Once a turn, a slotted light barrier must see where a placement head's spindle stands. A blade on the spindle breaks its beam. All radii are from the spindle's axis.

- Seat: the end of a turned adapter, a 6.5 mm round, 0.4 mm high, with one flat 3 mm from the axis. It rises from a 7.2 mm shoulder.
- Clamp: a 7.8 mm washer presses from the other side with about 1,000 N and must touch this part before the seat.
- The fitting behind has hexagon corners at 4.6 mm radius. The barrier needs at least 3 mm of blade beyond them.
- A fixed electrical socket begins at 9.05 mm radius, and its lead runs rearward past the blade, so the swept circle must stay inside that.
- 600 rpm; handled during hose changes, so it should spring back if knocked.
- 3,000 a year.

Between the hexagon corners at 4.6 mm and the socket at 9.05 mm, a reach of 8 mm gives 3.4 mm of useful blade and 1 mm of clearance.

Hard 301 stainless strip springs back from a knock and withstands the washer's clamp load. At 0.5 mm it stands 0.1 mm above the 0.4 mm seat, so the washer grips the flag first. The part is flat, so it is laser-cut with no tool to pay for, then tumbled to take off the burr.

The hole is 6.6 mm with a flat 3.05 mm from the axis, 0.05 mm clear of the seat all round. That sets the angle only to within a few degrees, but clamping then fixes it, and the machine stores its zero once.

The ring is 8.2 mm outside, slightly wider than the washer. The blade is 3 mm wide, with 1 mm radii at its tip and where it joins the ring, to spare fingers and avoid a sharp notch.

The model, in CadQuery:

```python
"""Homing flag."""

import cadquery as cq

FLAG_D, FLAG_T = 8.2, 0.5
FLAG_SEAT_D, FLAG_FLAT_X, FLAG_PLAY = 6.5, 3, 0.05  # the adapter's end centres and clocks the flag
FLAG_W, FLAG_REACH, FLAG_R = 3, 8, 1  # it sweeps 1 inside the socket's body and 2.5 inside its leads
OUTWARD = (False, True, False)


def flatted(diameter, flat_x):
    """A disc with one flat, on its +x side."""
    beyond = cq.Workplane("XY", origin=(flat_x, 0, 0)).box(diameter, diameter, FLAG_T, centered=OUTWARD)
    return cq.Workplane("XY").circle(diameter / 2).extrude(FLAG_T).cut(beyond)


flag = (
    cq.Workplane("XY")
    .circle(FLAG_D / 2)
    .extrude(FLAG_T)
    .union(cq.Workplane("XY").box(FLAG_REACH, FLAG_W, FLAG_T, centered=OUTWARD))
    .edges("|Z")
    .fillet(FLAG_R)
    .cut(flatted(FLAG_SEAT_D + 2 * FLAG_PLAY, FLAG_FLAT_X + FLAG_PLAY))
)

result = flag
```
